The body of an upright 1,000 W motor must hold the stator and shed about 200 W of heat through half-hour runs. From its lower end as zero, a motor flange enters with a 116 mm spigot, 4 mm long; the stator, 120.1 mm across, lies from 29 to 109 mm and needs an M6 locating screw at 69, behind the terminal box; an end shield with a 120 mm spigot closes the top at 154 mm; and four M6 tie rods pass outside on a 138 mm circle. On one side, midway between two rods, a terminal box with a 36 mm wide gasket needs M4 threads at 28 and 106 mm, 6 and 12 mm left of centre seen from outside, and a 14 mm lead hole at 118 mm, 4 mm off centre the other way, with an M12 × 1 socket above at 145 mm; we need 400 a year, for dusty, wet surroundings.

Fins that run the full length suit an extrusion: the die is cheap, and each frame is a sawn piece that is then bored and drilled. Aluminium 6063 extrudes well and conducts heat.

The tube is 131 mm across, with 5.5 mm of wall round the stator. Fins 3.2 mm thick stand out to 146 mm. They raise the outline to about 1.0 m, against 0.46 m for a plain 146 mm tube, so the cooling surface roughly doubles. With 44 places round the circle, the grooves are 6.6 mm wide at the tie rods, and each 6 mm rod lies in one.

A plain strip 36 mm wide replaces the fins on one side and gives the terminal box and socket a flat, thick seat.

The bore is 120 mm, which grips the stator by 0.1 mm, and narrows to 116 mm below it. The stator stands on that step, so it can't sink when the hot frame loosens its grip.

The part in build123d (millimetres):

```python
"""Finned frame of the motor. z is up, with the frame's lower end at z = 221; the plain strip faces +Y."""

from typing import NamedTuple
from build123d import *

EDGE = 0.5  # lead-in on turned edges
K6 = 0.01  # interference of a small bearing's seats, ISO 286 k6 and N7; twice that from 35 mm
EASY = 0.02  # play of a seat that goes together by hand, ISO 286 g6 and H7
PITCH = {3: 0.5, 4: 0.7, 5: 0.8, 6: 1, 8: 1.25, 10: 1.5, 12: 1.75}  # ISO 261
ON_X = Vector(1, 0, 0)
ON_Y = Vector(0, 1, 0)
HANGING = (Align.CENTER, Align.CENTER, Align.MAX)


class Profile(NamedTuple):
    """Corners (diameter, z) of a round piece, z rising. A third number is a radius, or 0 for a sharp edge."""
    outside: list
    inside: list = []


class Holes(NamedTuple):
    """Like holes, with their mouths at points, on a face that looks along out."""
    points: list
    out: Vector
    d: float
    depth: float
    kind: str = "drill"  # drill, flat (a flat floor), tap or ream
    through: bool = False
    counterbore: tuple = ()  # diameter, depth
    fine: float = 0  # pitch, if not coarse
    countersink: float = 0  # diameter, at 90 degrees

    @property
    def pitch(self):
        return self.fine or PITCH[self.d]

    @property
    def core(self):
        return round(self.d - self.pitch + 0.01, 1)


class Ring(NamedTuple):
    """A bearing, a seal or a bush."""
    bore: float
    outside: float
    width: float

    @property
    def shaft(self):
        return self.bore + K6 * (1 if self.bore < 35 else 2)

    @property
    def sliding(self):
        return self.bore - EASY

    @property
    def housing(self):
        return self.outside - K6 * (1 if self.outside < 35 else 2)

    @property
    def floating(self):
        return self.outside + EASY

    @property
    def race(self):
        return self.bore + 0.32 * (self.outside - self.bore)


def steps(start, *seats):
    """Corners of a stepped outline; each seat is (diameter, where it ends)."""
    corners = []
    for d, end in seats:
        corners += [(d, start), (d, end)]
        start = end
    return corners


def section(profile, edge=EDGE):
    """Half section in the XZ plane, with every square outside edge chamfered."""
    inside = profile.inside or [(0, profile.outside[0][1]), (0, profile.outside[-1][1])]
    corners = [*profile.outside, *reversed(inside)]
    points, rounds = [], []
    for before, corner, after in zip(corners[-1:] + corners, corners, corners[1:] + corners[:1]):
        a, p, b = (Vector(c[0] / 2, c[1]) for c in (before, corner, after))
        come, go = (p - a).normalized(), (b - p).normalized()
        if len(corner) == 2 and edge and p.X and come.cross(go).Z > 0.99 and min((p - a).length, (b - p).length) > 1.9 * edge:
            points += [p - come * edge, p + go * edge]
        else:
            points.append(p)
        if len(corner) == 3 and corner[2]:
            rounds.append((p, corner[2]))
    with BuildSketch(Plane.XZ) as half:
        Polygon(*points, align=None)
        for p, radius in rounds:
            fillet(half.vertices().sort_by_distance(p)[0], radius)
    return half.sketch


def drill(*patterns):
    for holes in patterns:
        with Locations(*[Plane(p, z_dir=holes.out) for p in holes.points]):
            Cylinder(holes.d / 2, holes.depth, align=HANGING, mode=Mode.SUBTRACT)
            if holes.kind == "tap" and not holes.through:
                Cylinder(holes.core / 2, holes.depth + 3 * holes.pitch, align=HANGING, mode=Mode.SUBTRACT)
            if holes.counterbore:
                Cylinder(holes.counterbore[0] / 2, holes.counterbore[1], align=HANGING, mode=Mode.SUBTRACT)
            if holes.countersink:
                Cone(0, holes.countersink / 2, holes.countersink / 2, align=HANGING, mode=Mode.SUBTRACT)


DOG_SCREW = (6, 10)
C_FRAME_ENDS = (221, 375)
C_FIN_D = 146
C_FRAME_D = 131
C_STATOR_D = 120
C_FINS = 44
C_FIN_T = 3.2
C_CORE = (250, 330)
C_FRAME_FOOT_BORE = 116  # the stator stands on the step above it
C_PAD_W, C_PAD_Y, C_BLOCK_Z, C_SOCKET_Z = 36, C_FIN_D / 2, 296, 366  # a plain strip for the terminals
C_PAD = Plane((0, C_PAD_Y, C_BLOCK_Z), x_dir=-ON_X, z_dir=ON_Y)
C_BLOCK_SCREWS, C_LEAD_HOLE, C_LEAD_HOLE_D, C_CORE_MIDDLE = [Vector(-6, -47), Vector(-12, 31)], Vector(4, 43), 12, sum(C_CORE) / 2
C_LEAD_BUSH = Ring(C_LEAD_HOLE_D, 14, 12.5)  # it keeps the phase leads off the frame
C_FRAME_BORE = Profile(steps(C_FRAME_ENDS[0], (C_FIN_D + 10, C_FRAME_ENDS[1])), steps(C_FRAME_ENDS[0], (C_FRAME_FOOT_BORE, C_CORE[0]), (C_STATOR_D, C_FRAME_ENDS[1])))
C_FRAME_HOLES = [Holes([C_PAD.from_local_coords(p) for p in C_BLOCK_SCREWS], ON_Y, 4, 8.5, "tap"), Holes([C_PAD.from_local_coords(C_LEAD_HOLE)], ON_Y, C_LEAD_BUSH.outside, 14.5, through=True),
                 Holes([Vector(0, C_PAD_Y, C_SOCKET_Z)], ON_Y, 12, 14, "tap", True, fine=1), Holes([Vector(0, C_PAD_Y, C_CORE_MIDDLE)], ON_Y, DOG_SCREW[0], 13.2, "tap", True)]


def c_frame_outline():
    """The extruded section: a tie rod lies in every eleventh groove."""
    with BuildSketch() as outline:
        Circle(C_FRAME_D / 2)
        with PolarLocations(C_FRAME_D / 2, C_FINS, 45 + 180 / C_FINS):
            SlotOverall(C_FIN_D - C_FRAME_D, C_FIN_T)
        with Locations((0, C_PAD_Y - 8)):
            RectangleRounded(C_PAD_W, 16, 1)
    return outline.sketch


with BuildPart() as frame:
    extrude(Pos(0, 0, C_FRAME_ENDS[0]) * c_frame_outline(), C_FRAME_ENDS[1] - C_FRAME_ENDS[0])
    revolve(section(C_FRAME_BORE), Axis.Z, mode=Mode.INTERSECT)
    drill(*C_FRAME_HOLES)

result = frame.part
```
